Each slot of a 400 V motor's stator needs insulation between the copper and the iron, in place before a 1.8 mm needle winds the coils through the slot's 3 mm mouth. After winding, a plastic wedge is pushed in lengthwise; its foot lies on the insulation on both sides of the mouth and shuts it. The stack is 90 mm long; its teeth are 7 mm wide at 30° pitch, with the undersides of their shoes 26.8 mm and the slot floor 40 mm from the axis, and 0.8 mm corner radii. Plastic crowns 6.9 mm wide and 3.2 mm high stand on the teeth at both ends, the winding may reach 130 °C, and 120,000 slots a year have to be lined.

I extrude a polyester profile in the slot's own section and cut it to length, so it slides in without folding and keeps its shape while the needle works. The wall is 0.5 mm, and its outside follows the slot, corners included, but lies 0.05 mm inside it all round. An outside of exactly the slot's size would leave no play for sliding it through 90 mm of iron. The wedge's foot, which lies 0.5 mm above the shoes, takes up the play under the lips and holds them down on the iron.

Under the shoes the two lips run on about 0.3 mm past the iron's edges, so wire can't touch a corner of the mouth. They still leave about 2.5 mm open for the needle. The length is 95 mm: 2.5 mm stands out at each end as a cuff beside the plastic crowns, which lengthens the path over the surface from wire to iron where the coils turn round the stack.

The model, in FreeCAD:

```python
"""Slot liner."""

import math
import FreeCAD as App
import Part
from FreeCAD import Vector

STACK_L = 90
SLOTS = 12
TOOTH_W = 7
SHOE = 26.8
SLOT_FLOOR = 40
SLOT_R = 0.8
SLOT_PITCH = 360 / SLOTS
LINER_T = 0.5
LINER_PLAY = 0.05  # between liner and slot all round, so that it slides through the stack
LINER_LIP, LINER_CUFF = 5.9, 2.5  # its lips reach past the shoes, and it stands out of the stack at both ends


def turned(x, y, angle):
    return tuple(App.Rotation(Vector(0, 0, 1), angle).multVec(Vector(x, y, 0)))[:2]


def outline(points):
    """A closed outline through (x, y), or (x, y, corner radius)."""
    corners = [Vector(p[0], p[1], 0) for p in points]
    bends = []
    for i, corner in enumerate(corners):
        radius = points[i][2] if len(points[i]) > 2 else 0
        if not radius:
            bends.append((corner,))
            continue
        back = (corners[i - 1] - corner).normalize()
        ahead = (corners[(i + 1) % len(corners)] - corner).normalize()
        half = back.getAngle(ahead) / 2
        inward = (back + ahead).normalize()
        start = corner + back * (radius / math.tan(half))
        middle = corner + inward * (radius / math.sin(half) - radius)
        end = corner + ahead * (radius / math.tan(half))
        bends.append((start, middle, end))
    edges = []
    for i, bend in enumerate(bends):
        edges.append(Part.LineSegment(bends[i - 1][-1], bend[0]).toShape())
        if len(bend) == 3:
            edges.append(Part.Arc(*bend).toShape())
    return Part.Face(Part.Wire(edges))


def beside_tooth(along, across):
    """A point of the slot on the x axis, measured along and across the tooth below it."""
    return turned(along, across, -SLOT_PITCH / 2)


def slot_wall(inset=0.0):
    """Corners of a slot, from under one shoe round to the other; inset moves them into the slot."""
    lower = [(*beside_tooth(SHOE + inset, TOOTH_W / 2 + inset), SLOT_R - inset), (*beside_tooth(SLOT_FLOOR - inset, TOOTH_W / 2 + inset), SLOT_R - inset)]
    apex = (SLOT_FLOOR - inset) / math.cos(math.radians(SLOT_PITCH / 2))
    return [*lower, (apex, 0, SLOT_R - inset), *[(x, -y, r) for x, y, r in reversed(lower)]]


def liner_side(inset):
    x, y = beside_tooth(SHOE + inset, LINER_LIP)
    return [(x, y), *slot_wall(inset), (x, -y)]


liner = outline(liner_side(LINER_PLAY) + liner_side(LINER_PLAY + LINER_T)[::-1]).extrude(Vector(0, 0, STACK_L + 2 * LINER_CUFF))

result = liner
Part.show(result)
```
